A cylinder slide of 1.53 kg, tool included, arrives at its end stop at 500 mm/s with 90 N of air behind it. Design the bumper that stops it against a flat cover in a 12 mm bore, before metal meets metal. The bumper rides on the piston's nose, which stands 1.3 mm from a flat face: a neck 5.6 mm across and 0.8 mm long, then a barb 6.2 mm across. From the nose's end the piston rod, 6 mm across, runs on through the bumper and the cover. Air must still reach the piston while the bumper rests on the cover. It works from -10 to 60 °C, in greased air, and 6,000 are made a year.

The blow is ½ x 1.53 x 0.5² = 0.19 J. A ring of TPU, 95 Shore A, 10.5 mm across and 2.5 mm thick, has about 56 mm² of cross-section. With a modulus near 50 MPa it is about 1,130 N/mm stiff, so it gives by 0.7 mm at 750 N. It stands 1.2 mm beyond the nose, which leaves 0.5 mm in hand. The 0.75 mm left around it in the bore gives it room to bulge.

A 5.6 mm lip, 0.8 mm thick, snaps over the barb into the neck, so no fastener can come loose in the cylinder. Beyond the lip the hole widens to 6.2 mm, which also clears the 6 mm rod by 0.1 mm all round. It only ever widens toward the striking face, so the mould's core draws straight out. Two crossed slots in that face, 1.5 mm wide and 0.5 mm deep, let air in under the resting bumper.

The model, in OpenSCAD:

```openscad
// Front bumper.

$fn = 96;

BORE = 12;
FRONT_NOSE_D = 5.6;
BARB = 0.3;  // each bumper snaps in behind the barb of its nose
BEAD_H = 0.8;
FRONT_BUMPER_D = 10.5;
BUMPER_L = 2.5;
AIR_SLOT_W = 1.5;  // let air onto the whole piston while a bumper lies on its cover
AIR_SLOT_DEPTH = 0.5;
outside = FRONT_BUMPER_D;
neck = FRONT_NOSE_D;
eps = 0.01;

module bumper() {
    difference() {
        cylinder(h = BUMPER_L, d = outside);

        translate([0, 0, -eps])
            cylinder(h = BUMPER_L + 2 * eps, d = neck);
        translate([0, 0, BEAD_H])
            cylinder(h = BUMPER_L - BEAD_H + eps, r = neck / 2 + BARB);

        for (turn = [-45, 45])
            rotate([0, 0, turn])
                translate([-BORE / 2, -AIR_SLOT_W / 2, BUMPER_L - AIR_SLOT_DEPTH])
                    cube([BORE, AIR_SLOT_W, AIR_SLOT_DEPTH + eps]);
    }
}

bumper();
```
